At the outlet of each of an underwater drone's eight ducted thrusters, a small clamp must hold the tip of a foam float against the frame, 320 clamps a year. Measured from the duct's axis, it sits in a rebate open over 65 degrees, where it replaces the end of the duct wall. The duct's end slants, so the rebate is 6 mm deep at one end and nearly 12 mm at the other; over the first 6 mm from its floor the water passage widens from 43 to 44 mm radius. The float offers a ledge level with the rebate's floor, from 47.6 to 51 mm radius, cut away for 13 mm at the middle, where an M4 screw runs parallel to the axis at 52 mm; a knock on the float's tip can pull with 60 N, in sea water.

One screw has to clamp a soft ledge, so the clamp spreads its force along an arc. It is printed in resin and painted.

The arc covers 60 degrees, which leaves room at both ends of the rebate. It is 6 mm thick, so it is flush with the duct's end where the rebate is shallowest, and stands proud nowhere. Toward the other end it lies up to 6 mm below the duct's end and leaves that much of the wall open. This takes nothing from its hold on the float, but there the clamp as drawn fails to replace the end of the duct wall. A 3 mm wall, from 44 to 47 mm radius, must rise from its top to the duct's slanting end; it clears the screw's head, which reaches in to 48.2 mm. Four of the eight ducts are mirrored, so the clamp must then be made in two hands, 160 a year of each. Its inner face widens from 43 to 44 mm radius and continues the duct's outlet.

The outer edge lies at 50.2 mm, so it overlaps the ledge by 2.6 mm. With the cut-away in the middle, about 38 mm of arc still bears: 60 N on 100 mm² is 0.6 MPa, which rigid foam can take.

At the middle an 11 mm boss stands out round the 4.5 mm screw hole, since the screw lies outside the arc.

The part in build123d (millimetres):

```python
"""Clamp shoe. Lies under the outer screw of a thruster and holds the float's tip to the frame."""

from build123d import *

SHOE_RECESS_R = 51
OUTLET_D = 88
EAR_R = 52
EAR_D = 11
SHOE_THICK, SHOE_SPAN = 6, 64
CLEAR = {2.5: 2.9, 3: 3.4, 4: 4.5, 5: 5.5, 6: 6.6}
ON_Z = (Align.CENTER, Align.CENTER, Align.MIN)


def section(points, plane=Plane.XZ):
    """A closed outline of straight lines; on Plane.XZ it is the (radius, z) section of a round piece."""
    with BuildSketch(plane) as sketch:
        with BuildLine():
            Polyline(*points, close=True)
        make_face()
    return sketch.sketch


with BuildPart() as shoe:
    inner, outer = OUTLET_D / 2 - 1, SHOE_RECESS_R - 0.8
    revolve(section([(inner, 0), (outer, 0), (outer, SHOE_THICK), (inner + 1, SHOE_THICK)], Plane.XZ.rotated((0, 0, -SHOE_SPAN / 2 + 2))), Axis.Z, SHOE_SPAN - 4)
    with Locations((EAR_R, 0)):
        Cylinder(EAR_D / 2, SHOE_THICK, align=ON_Z)
        Hole(CLEAR[4] / 2)

result = shoe.part
```
